The jaws of a small gripper are worked by one piston in a 14 mm bore, with a 2 mm stroke. Air at 0.7 MPa gives 108 N forward to open and 88 N back to shut.

Measure rearward from the gland face at the front of the cylinder. Shut, the piston's front end stands at 2 mm; open, it rests on the gland, and that is the stop. Air for shutting enters at 1.5 mm, through a port 4.2 mm wide, into a 15 mm chamber that ends at 4.5 mm. The seal must stay behind that edge. The rear end cap is at 29 mm.

The rod is ground to 5.96 mm and wants centring over 4 mm, followed by its 7 mm long M4 stud. A magnetic switch lies beside the bore from 6 mm rearward and must sense "open". Stock rings: O-ring 11 x 1.5, PTFE 11 x 14 x 3, magnet 10 x 13.5 x 3. Make 1,000 a year.

The front port shapes this piston. A 10 mm hub, 6 mm long, meets the gland as the open stop and keeps the skirt back, so air reaches the piston's face even when the hub is seated. The skirt then starts 6 mm from the gland and the O-ring sits at 9 mm, well behind the chamber's edge.

Three grooves follow from front to rear: seal, PTFE wear ring and magnet. The skirt is 13.7 mm across, so only the first two touch the bore. The magnet is 18.5 mm from the gland when open, within the switch's range of positions.

It is turned from 6061-T6, which is not magnetic and leaves the switch undisturbed, and then anodised. The total length of 22 mm holds a 6 mm pilot bore and M4 thread in front and a 4 mm hexagon socket behind, with about 2.5 mm of solid metal between them.

The model, in OpenSCAD:

```openscad
// Grip piston. z runs forward from the crown, its rear end, to the hub's front face at z = 22.

$fn = 96;

LEAD = 0.3;  // lead-in of seats, spigots and shaft ends
DEBURR = 0.1;  // mouths of threads and of holes near an edge
DRILL_POINT = 140;
PITCH = 0.7;
MOVING_GROOVE_DEPTH = 1.3;
MOVING_GROOVE_W = 2;
ROD = 6;
STUD = 4;
STUD_THREAD = 8.5;
ROD_PILOT_L = 4;  // the ground rod centres its piston
// socket for a hexagon key in each piston's crown
KEY = 4;
KEY_DEPTH = 3.5;
KEY_DRILL_D = 4.1;
KEY_DRILLED = 4.5;
// only the wear ring and the seal touch the bore
PISTON_PLAY = 0.3;
PISTON_LAND = 2;
WEAR_RING_W = 3;
WEAR_RING_DEPTH = 1.5;
MAGNET_W = 3;
MAGNET_DEPTH = 2;
MAGNET_AT = PISTON_LAND + MAGNET_W / 2;  // from the crown
SEAL_FROM_HUB = PISTON_LAND + MOVING_GROOVE_W / 2;
WEAR_RING_FROM_HUB = 2 * PISTON_LAND + MOVING_GROOVE_W + WEAR_RING_W / 2;
GRIP_BORE = 14;
GRIP_HUB_D = 10;
GRIP_SKIRT_L = 16;
GRIP_PISTON_L = 22;
EPS = 0.01;

function drilled_depth(thread) = thread + 1.5 * PITCH + DEBURR;

function drill_point(d) = d / 2 / tan(DRILL_POINT / 2);

// A hole with a lead-in, flat-bottomed unless it has a point.
module seat(d, depth, lead = LEAD, point = 0) {
    rotate_extrude()
        polygon([
            [0, -depth - point],
            [d / 2, -depth],
            [d / 2, -lead],
            [d / 2 + lead, 0],
            [d / 2 + lead, EPS],
            [0, EPS]
        ]);
}

module tapped_hole(size, thread) {
    core = size - PITCH;
    depth = drilled_depth(thread);
    rotate_extrude()
        polygon([
            [0, -depth - drill_point(core)],
            [core / 2, -depth],
            [core / 2, -thread],
            [size / 2, -thread],
            [size / 2, -DEBURR],
            [size / 2 + DEBURR, 0],
            [size / 2 + DEBURR, EPS],
            [0, EPS]
        ]);
}

module hex_socket(across_flats, depth) {
    translate([0, 0, -EPS])
        cylinder(d = across_flats / cos(30), h = depth + EPS, $fn = 6);
}

module groove(z, width, inner_d, outer_d) {
    rotate_extrude()
        translate([inner_d / 2, z - width / 2])
            square([(outer_d - inner_d) / 2, width]);
}

// Skirt and hub; every outside corner has a lead-in.
module turned(skirt_d, hub_d, skirt_l, length) {
    rotate_extrude()
        polygon([
            [0, 0],
            [skirt_d / 2 - LEAD, 0],
            [skirt_d / 2, LEAD],
            [skirt_d / 2, skirt_l - LEAD],
            [skirt_d / 2 - LEAD, skirt_l],
            [hub_d / 2, skirt_l],
            [hub_d / 2, length - LEAD],
            [hub_d / 2 - LEAD, length],
            [0, length]
        ]);
}

// From its crown at z = 0.
module piston_with_hub(bore, hub_d, skirt_l, length) {
    difference() {
        turned(bore - PISTON_PLAY, hub_d, skirt_l, length);
        groove(skirt_l - WEAR_RING_FROM_HUB, WEAR_RING_W, bore - 2 * WEAR_RING_DEPTH, bore);
        groove(skirt_l - SEAL_FROM_HUB, MOVING_GROOVE_W, bore - 2 * MOVING_GROOVE_DEPTH, bore);
        rotate([180, 0, 0])
            seat(KEY_DRILL_D, KEY_DRILLED, point = drill_point(KEY_DRILL_D));
        hex_socket(KEY, KEY_DEPTH);
        translate([0, 0, length])
            seat(ROD, ROD_PILOT_L);
        translate([0, 0, length - ROD_PILOT_L])
            tapped_hole(STUD, STUD_THREAD);
    }
}

difference() {
    piston_with_hub(GRIP_BORE, GRIP_HUB_D, GRIP_SKIRT_L, GRIP_PISTON_L);
    groove(MAGNET_AT, MAGNET_W, GRIP_BORE - 2 * MAGNET_DEPTH, GRIP_BORE);
}
```
